Only 300 a year of this one: the front housing for a drone's two lamps and its camera. Datum: the flat bracket wall behind it, z forward, the camera's axis in the middle.

- Lamps, 3 W each, at 37 mm to either side: 26 mm across up to z = 28, then 21.4 mm to z = 29.5. They are bedded in sealant from inside.
- Camera: 19 x 19 mm up to z = 20.4, with a lens 14 mm across that ends at z = 27, behind a cover glass of 19 x 19 x 1 mm.
- Bracket: 2.9 mm tapping screws come through it at (±28.5, ±14.5).
- A foam gasket, 2 mm thick, lies on the bracket and wants to be squeezed to 1.4. Pads on the bracket push lamps and camera forward.
- The lead enters at one end through a grommet for a 6 mm hole, 9 mm from the wall.

Rain, spray and a daily rinse come from all sides, at up to 50 °C.

At 300 a year, with nests, bosses and a side hole in one small shell, a mould would be dear for what it saves. The housing is printed in PA12 powder, which needs no draft and no supports.

The shell is 30 mm deep with 2 mm walls, and follows the lamps in a rounded slot 116 mm long, with a raised middle. The front has two 22 mm holes for the lamps' noses and a 16 x 14 mm window, against which the glass is bonded.

Since the pads push everything forward, each lamp and the camera sits in a thin-walled nest, 12 mm deep, with 0.2 mm of play all round. The nests place them sideways, though the camera's body reaches only 4.4 mm into its own. The front wall stops the lamps, and the glass behind it stops the camera's lens.

Four bosses take the tapping screws. They reach the bracket at z = 0, while the rim ends at 1.4 mm. The screws can therefore be tightened until the bosses sit firmly, but no harder, or they strip the nylon, and the gasket is squeezed by exactly 0.6 mm. They pass inside the gasket's rim, and a boss on bare metal doesn't seal, so water could creep in past them from behind. Each screw is therefore driven with a bead of neutral silicone sealant under its head, and gets a fresh one whenever the housing has been opened. The grommet's hole is in the end wall.

CAD program (FreeCAD, mm):

```python
"""Lamp housing."""

import FreeCAD as App
import Part
from FreeCAD import Vector

MAT_T = 2
LAMP_X = 37
LAMP_D = 22
LAMP_R = 21
LAMP_DEPTH = 30
LAMP_WALL = 2
LAMP_SCREWS = [(x, y) for x in (-28.5, 28.5) for y in (-14.5, 14.5)]    # beside the lamps, so that the gasket is squeezed all round
LAMP_SEAL = 0.7 * MAT_T
LAMP_LEAD = (6, 9)


def lamp_block(inset, bottom, top):
    """The lamps' slot and the raised middle, from z = bottom to z = top."""
    r = LAMP_R - inset
    up = Vector(0, 0, top - bottom)
    slot = Part.Wire([
        Part.LineSegment(Vector(-LAMP_X, -r, bottom), Vector(LAMP_X, -r, bottom)).toShape(),
        Part.Arc(Vector(LAMP_X, -r, bottom), Vector(LAMP_X + r, 0, bottom), Vector(LAMP_X, r, bottom)).toShape(),
        Part.LineSegment(Vector(LAMP_X, r, bottom), Vector(-LAMP_X, r, bottom)).toShape(),
        Part.Arc(Vector(-LAMP_X, r, bottom), Vector(-LAMP_X - r, 0, bottom), Vector(-LAMP_X, -r, bottom)).toShape(),
    ])
    corners = [(34 - inset, 0), (26 - inset, r + 6), (inset - 26, r + 6), (inset - 34, 0)]
    middle = Part.makePolygon([Vector(x, y, bottom) for x, y in corners + corners[:1]])
    middle = Part.Face(middle).extrude(up)
    middle = middle.makeFillet(3, [e for e in middle.Edges if e.BoundBox.ZLength > 1 and e.CenterOfMass.y > r])
    return Part.Face(slot).extrude(up).fuse(middle).removeSplitter()


CAMERA = 19  # micro camera, 19 x 19


def make_square(size, height, z):
    return Part.makeBox(size, size, height, Vector(-size / 2, -size / 2, z))


def make_lamp_housing():
    """Its four bosses stand on the bracket at z = 0, and its rim on the gasket; the lamps shine along +Z."""
    inside = LAMP_DEPTH - LAMP_WALL
    housing = lamp_block(0, LAMP_SEAL, LAMP_DEPTH)
    housing = housing.makeChamfer(1.2, [e for e in housing.Edges if e.CenterOfMass.z > LAMP_DEPTH - 0.01])
    housing = housing.cut(lamp_block(LAMP_WALL, 0, inside))

    # nests of the lamps and the camera
    added = [make_square(CAMERA + 3.6, 12, inside - 12).cut(make_square(CAMERA + 0.4, 12, inside - 12))]
    for x in (LAMP_X, -LAMP_X):
        at = Vector(x, 0, inside - 12)
        added.append(Part.makeCylinder(LAMP_D / 2 + 3.8, 12, at).cut(Part.makeCylinder(LAMP_D / 2 + 2.2, 12, at)))
    added += [Part.makeCylinder(3.5, inside, Vector(x, y, 0)) for x, y in LAMP_SCREWS]
    housing = housing.fuse(added).removeSplitter()

    holes = [Part.makeCylinder(2.3 / 2, 10, Vector(x, y, 0)) for x, y in LAMP_SCREWS]  # the screws' heads are bedded in neutral silicone sealant
    holes += [Part.makeCylinder(LAMP_D / 2, LAMP_WALL, Vector(x, 0, inside)) for x in (LAMP_X, -LAMP_X)]
    holes.append(Part.makeBox(16, 14, LAMP_WALL, Vector(-8, -7, inside)))
    holes.append(Part.makeCylinder(LAMP_LEAD[0] / 2, 5, Vector(-LAMP_X - LAMP_R - 1, 0, LAMP_LEAD[1]), Vector(1, 0, 0)))
    return housing.cut(holes).removeSplitter()


result = make_lamp_housing()
Part.show(result)
```
